- Holds the outer ring of a large thin bearing in a telescope's roll cradle, and is the seat for two brackets of the guiding drives.
- Cradle: 436 mm outside, with the 400 mm bearing let into its end. The bearing stands 0.1 mm proud, so that it can be clamped.
- Inside, a 372 mm flange turns with the barrel.
- Cradle threads: ten M4 on a 416 mm circle, from 23° on.
- Brackets: feet 60 mm wide stand on the ring at 180° and at 10°. Each has two M6 screws, 209 mm out and 20 mm to either side, which go through into the cradle. The brackets must stand square and carry drive forces of about 420 N.
- The feet's seat lies 5 mm beyond the bearing's face.
- 2 a year.

The ring has two jobs that conflict. To clamp the bearing it must rest on a face 0.1 mm above the cradle. To hold the brackets square it must lie flat on the cradle itself.

The bore is 388 mm, which overlaps the bearing's outer ring by 6 mm and clears the turning flange by 8 mm. Under each bracket it opens to 402 mm over 40° of arc. There the ring misses the bearing by 1 mm, and the M6 screws draw it down on the cradle. Forty degrees is about 145 mm at the feet, well beyond their 60 mm width. Without these reliefs the feet would stand on a bridge and rock under the drive force.

Thickness is 5 mm. As the ring lies on the cradle under the feet, their seat comes 4.9 mm beyond the bearing's face, 0.1 mm short. Each bracket carries a toothed segment. At 180° the segment has 0.25 mm of play each way round its screws, which takes this up. At 10° the segment only moves 0.1 mm along its teeth, which then mesh with their pinion over 12.9 mm instead of 13 mm. A flat ring with plain holes is laser-cut from aluminium plate and drilled, then its edges are broken on the router from both sides.

CAD program (build123d, mm):

```python
"""Rear clamp ring."""

import math
from functools import cache
from build123d import *

CLEARANCE = {3: 3.4, 4: 4.5, 5: 5.5, 6: 6.6, 8: 9, 10: 11}
HEADS = {3: (5.5, 2.5), 4: (7, 3), 5: (8.5, 4), 6: (10, 5), 8: (13, 6), 10: (16, 8)}     # ISO 4762: head, key
LINK_DEPTH = 80
BACK = LINK_DEPTH / 2
ROLL_BEARING, ROLL_SPACING = (360, 400, 20), 30     # two thin-section angular-contact bearings, back to back
CLAMP_RELIEF, CLAMP_RELIEF_ARC = 402, 40            # the ring's bore under the two brackets, and over how many degrees
ROLL_END = ROLL_SPACING / 2 + ROLL_BEARING[2]
CRADLE_OUTSIDE = 436
CRADLE_SHOULDER = 388
CLAMP_PCD = 416
SEGMENT_DROP = 37
PITCH_FACE = 238
ROLL_DRIVE_ANGLE = 10
ARM_T = 9
ARM_SCREW_Y = 20
ARM_SCREW_Z = 17
DOWN = (Align.CENTER, Align.CENTER, Align.MAX)
FLIP = Rot(180, 0, 0)


def polar(radius, angle):
    return radius * math.cos(math.radians(angle)), radius * math.sin(math.radians(angle))


def circle(pcd, count, start=0):
    """Points of a bolt circle."""
    return [polar(pcd / 2, start + 360 * k / count) for k in range(count)]


def under(points, z=0):
    """Places on a face that looks down."""
    return [Pos(x, y, z) * FLIP for x, y in points]


def within(frames, places):
    return [frame * place for frame in frames for place in places]


def drill(places, d, depth):
    with Locations(*places):
        Cylinder(d / 2, depth, align=DOWN, mode=Mode.SUBTRACT)


def clear(places, size, depth, sunk=0):
    """Clearance holes for screws, counterbored by sunk."""
    drill(places, CLEARANCE[size], depth)
    if sunk:
        drill(places, HEADS[size][0] + 1.5, sunk)


def annulus(outside, inside, z=0):
    with BuildSketch(Plane.XY.offset(z)) as sketch:
        Circle(outside / 2)
        Circle(inside / 2, mode=Mode.SUBTRACT)
    return sketch.sketch


def drive_axis(x_dir, z_dir):
    """A drive's frame: z along its joint's axis, x from that axis to the pinion."""
    return Plane((0, 0, 0), x_dir=x_dir, z_dir=z_dir).location


PITCH_AXIS = drive_axis((0, 0, -1), (-1, 0, 0))
ROLL_AXIS = drive_axis((*polar(1, ROLL_DRIVE_ANGLE), 0), (0, 0, -1))
ALONG_X = Rot(0, 90, 0)
ARM_UNDERSIDE = -SEGMENT_DROP - ARM_T
ARM_FEET = [Pos(BACK, y, ARM_UNDERSIDE + ARM_SCREW_Z) * ALONG_X for y in (-ARM_SCREW_Y, ARM_SCREW_Y)]
POST_FEET = [Pos(PITCH_FACE + ARM_UNDERSIDE + ARM_SCREW_Z, y, BACK) for y in (-ARM_SCREW_Y, ARM_SCREW_Y)]
CRADLE_FEET = within([PITCH_AXIS * Pos(0, 0, PITCH_FACE)], ARM_FEET) + within([ROLL_AXIS], POST_FEET)
CLAMP_BOLTS, CLAMP_T = circle(CLAMP_PCD, 10, 23), BACK - ROLL_END


def clamp_ring(feet, reliefs=()):
    """Clamps the outer ring of a roll bearing."""
    with BuildPart() as part:
        with BuildSketch():
            add(annulus(CRADLE_OUTSIDE, CRADLE_SHOULDER))
            for middle in reliefs:
                bore = Edge.make_circle(CRADLE_SHOULDER / 2, start_angle=middle - CLAMP_RELIEF_ARC / 2, end_angle=middle + CLAMP_RELIEF_ARC / 2)
                SlotArc(bore, CLAMP_RELIEF - CRADLE_SHOULDER, mode=Mode.SUBTRACT)
        extrude(amount=CLAMP_T)
        clear(under(CLAMP_BOLTS), 4, CLAMP_T)
        for foot in feet:
            clear(under([(foot.position.X, foot.position.Y)]), 6, CLAMP_T)
    return part.part


@cache
def make_rear_clamp_ring():
    """Under the two brackets it clears the bearing and is drawn flat on to the cradle, so that they stand square."""
    return clamp_ring(CRADLE_FEET, (180, ROLL_DRIVE_ANGLE))


result = make_rear_clamp_ring()
```
